Sixteen bushes carry the pivots of a spring-balanced arm. They are also its friction brake.

At each pivot a square steel tube, 13 mm wide with 1 mm walls, lies midway between two steel plates whose inner faces are 15 mm apart. A 4 mm rivet passes through everything. Each side of the tube has a 6 mm hole on the rivet's axis, and one bush goes in each. The tube's corners are rounded to 1.5 mm, so its sides are flat over 10 mm. From 2 mm past the hole's centre, towards the tube's end, each side runs on only as a round-ended ear, 9 mm wide, which ends 6.5 mm past the centre.

- Keep steel off steel and fill the gap.
- The plates are drawn together with up to about 300 N on each bush. The friction must be steady, whether the bush slips on the plate or on the tube.
- Radial load up to 500 N, at the end of the arm's travel.
- Fitted by hand; it must not come out once the plates are on.
- Indoors, slow hand movement. 320,000 a year.

At 320,000 a year this has to be one simple moulding. I choose glass-filled nylon, PA6-GF30, for its stiffness and wear.

A 1 mm flange, 13 mm across, fills the gap between tube and plate. A 6 mm neck pushes into the tube's hole, with a chamfer to start it, and the plate then shuts the bush in. The bore is 4.2 mm for the rivet.

For steady friction, each face of the flange is recessed by 0.1 mm inside 8.6 mm diameter, so it bears only on an outer ring. The friction radius then stays near 5.3 mm until 0.1 mm has worn off a face, and both faces brake much alike. After that the whole face bears, and on the plate's side the radius drops to about 4.5 mm, which takes about a seventh of the friction. At 300 N the ring on the plate's side carries 4.8 MPa. On the tube's side the ring overhangs the rounded corners and the ear, so only about 53 mm² of it bears, with 5.6 MPa.

The radial load is harder. The tube's wall is only 1 mm thick, so 500 N presses on the neck with 500 / (6 x 1) = 83 MPa. That is high for nylon. It comes only at the end of travel, and it needs a test.

CAD program (CadQuery, mm):

```python
"""Pivot bush. A push fit in a tube's side, shut in by the plate. It runs on the rivet; its flange has a ring on each face, and brakes alike on plate or tube."""

import cadquery as cq

TUBE = 13
RIVET_HOLE = 4.2
BUSH_HOLE = 6
BUSH_L = 2.5
BUSH_FLANGE = 1
BUSH_RING = 8.6

bush = (
    cq.Workplane("XY")
    .circle(TUBE / 2)
    .extrude(BUSH_FLANGE)
    .faces(">Z")
    .edges()
    .chamfer(0.3)
)
for side in ("<Z", ">Z"):
    bush = bush.faces(side).workplane().circle(BUSH_RING / 2).cutBlind(-0.1)

bush = (
    bush.faces("<Z")
    .workplane(offset=-0.1)
    .circle(BUSH_HOLE / 2)
    .extrude(BUSH_L)
    .faces("<Z")
    .edges()
    .chamfer(0.3)
    .faces("<Z")
    .workplane()
    .hole(RIVET_HOLE)
)

result = bush
```
